Design the member that carries a clockwise rotor out from a drone's frame. It sits in two clamps with bores of 28.15 mm, whose floors are 350 mm apart. Count from the inner floor. The inner clamp grips the first 32 mm and has an M3 key screw at 19 mm, pointing straight down. The outer clamp grips the last 30 mm, with its key screw at 338 mm, parallel to the rotor's axis.

The rotor must lean 3° to the left, seen from the aircraft's centre looking outward, and no assembler should have to set that angle. Full thrust is 50 N, at 404 mm. A 4.2 mm power lead runs from one clamp to the other and should be out of harm's way. We'll build 8,000 a year, and carbon fibre isn't available to us.

Without carbon, drawn 6061-T6 tube is the light choice: 28 mm outside, 1 mm wall, sawn to 350 mm and anodised. The lead runs inside it.

Bending is worst at the inner clamp's mouth: 50 N × 372 mm = 18.6 N m. Over a section modulus of 553 mm³ that is 34 MPa, against about 270 MPa yield. Stiffness matters more, and there the rotor end rises only about 1.6 mm at full thrust.

The lean is built into the tube. Two 3.1 mm holes take the key screws, at 19 and 338 mm. Seen from the inner end, the inner hole is turned 3° to the right of the outer one. With the inner screw upright, the rotor then leans 3° to the left. One jig drills both holes, so the angle doesn't depend on whoever tightens the clamps.

CAD program (CadQuery, mm):

```python
"""Clockwise arm tube. x runs outward from the inner end.

z is parallel to the rotor's axis, so here the outer key hole is upright and the inner one leans 3 degrees.
"""

import cadquery as cq

CANT = 3
TUBE_D = 28
TUBE_WALL = 1
TUBE_START = 17
KEY_SCREW_X = 36
KEY_HOLE = 3.1
MOTOR_X = 421
SLEEVE_FLOOR = -54
CANT_SCREW_X = -66
TUBE_L = MOTOR_X + SLEEVE_FLOOR - TUBE_START


def key_hole(x, lean=0):
    """A cutter from the tube's axis out through the upper wall, leaning about the axis."""
    return (
        cq.Workplane("XY")
        .center(x, 0)
        .circle(KEY_HOLE / 2)
        .extrude(TUBE_D)
        .rotate((0, 0, 0), (1, 0, 0), lean)
    )


def tube_holes(hand):
    """One hole keys the motor mount and one the socket; the angle between them is the rotor's cant."""
    return key_hole(MOTOR_X + CANT_SCREW_X - TUBE_START).union(
        key_hole(KEY_SCREW_X - TUBE_START, -CANT * hand)
    )


hand = -1

arm = (
    cq.Workplane("YZ")
    .circle(TUBE_D / 2)
    .circle(TUBE_D / 2 - TUBE_WALL)
    .extrude(TUBE_L)
    .cut(tube_holes(hand))
)

result = arm
```
